This stud carries the grip of a hand-operated vacuum valve and stands out through a 20 mm slot in a guide tube. It is fitted from outside, once the slider is in the tube. Distances run outward from the tube's axis.

- Slider: M12 x 1.25 thread from 10 mm up to a flat seat at 26 mm.
- Roller: 16 mm bore, 19.7 mm outside and 7.8 mm long. It turns on the stud just above that seat, follows the slot and must not escape.
- Tube: its outside is at 33 mm. Fingers must be kept off the slot beside the handle.
- Grip: 25 mm across, M10 x 1.5 thread, from 46.5 to 120 mm.

The hand pushes with up to 200 N, at worst on the grip's tip, in any direction across it. The roller meets up to 790 N from the slot. Expect 80 °C, 20,000 cycles and 1,500 pieces a year.

Every outer section is round, so the stud is turned from stainless 303 bar. The steel stays bare where hand and roller wear it.

- **Foot:** the M12 thread passes through the roller's 16 mm bore, so roller and stud go in from outside. The shoulder pulls down on the slider's seat, and seat and thread together take 200 N x 94 mm = 18.8 Nm.
- **Journal:** 15.92 mm across and 8 mm long, so the roller turns freely with 0.2 mm end play.
- **Collar:** 39 mm across, 1 mm clear of the tube. It traps the roller and covers the slot by 9.5 mm on each side of its 20 mm width. From there the stud flares in to the grip's 25 mm, which stops the hand before it reaches the tube.
- **Top:** the grip seats on a 25 mm face, so bending passes through that face while the M10 thread holds the joint closed. A 5 mm hexagon socket in the thread's end tightens the stud before the grip hides it.

The model, in build123d:

```python
"""Handle stud. Z is measured outward from the tube's axis."""

from build123d import *

RELIEF, RELIEF_DEEP = 3, 1.1  # thread reliefs
SLIDER_FLAT = 26
ROLLER_BORE = 16
FOOT_D = 12
FOOT_NECK = 10.2
STUD_IN = 16
STUD_D, STUD_OUT, STUD_KEY, STUD_KEY_DEEP = 10, 18, 5, 6  # its thread in the grip, with a socket to tighten it by
COLLAR_D, COLLAR_Z, COLLAR_T, FLARE_H, FLARE_R = 39, 34, 3.5, 9, 14
GRIP_D = 25
FIT = 0.04  # play of close fits
GRIP_Z = COLLAR_Z + COLLAR_T + FLARE_H

r, journal, foot, top = STUD_D / 2, ROLLER_BORE / 2 - FIT, SLIDER_FLAT - STUD_IN, GRIP_Z + STUD_OUT
with BuildPart() as stud:
    with BuildSketch(Plane.XZ):
        with BuildLine():
            lower = Polyline((0, foot), (FOOT_D / 2 - 1, foot), (FOOT_D / 2, foot + 1), (FOOT_D / 2, SLIDER_FLAT - RELIEF), (FOOT_NECK / 2, SLIDER_FLAT - RELIEF), (FOOT_NECK / 2, SLIDER_FLAT), (journal, SLIDER_FLAT),
                             (journal, COLLAR_Z), (COLLAR_D / 2 - 0.5, COLLAR_Z), (COLLAR_D / 2, COLLAR_Z + 0.5), (COLLAR_D / 2, COLLAR_Z + COLLAR_T))
            flare = RadiusArc(lower @ 1, (GRIP_D / 2, GRIP_Z), FLARE_R)
            Polyline(flare @ 1, (r - RELIEF_DEEP, GRIP_Z), (r - RELIEF_DEEP, GRIP_Z + RELIEF), (r, GRIP_Z + RELIEF), (r, top - 1), (r - 1, top), (0, top), lower @ 0)
        make_face()
    revolve(axis=Axis.Z)
    with Locations((0, 0, top)):
        Hole(STUD_KEY / 2, STUD_KEY_DEEP + 2)
    with BuildSketch(Plane.XY.offset(top)):
        RegularPolygon(STUD_KEY / 2 + FIT, 6, major_radius=False)
    extrude(amount=-STUD_KEY_DEEP, mode=Mode.SUBTRACT)

result = stud.part
```
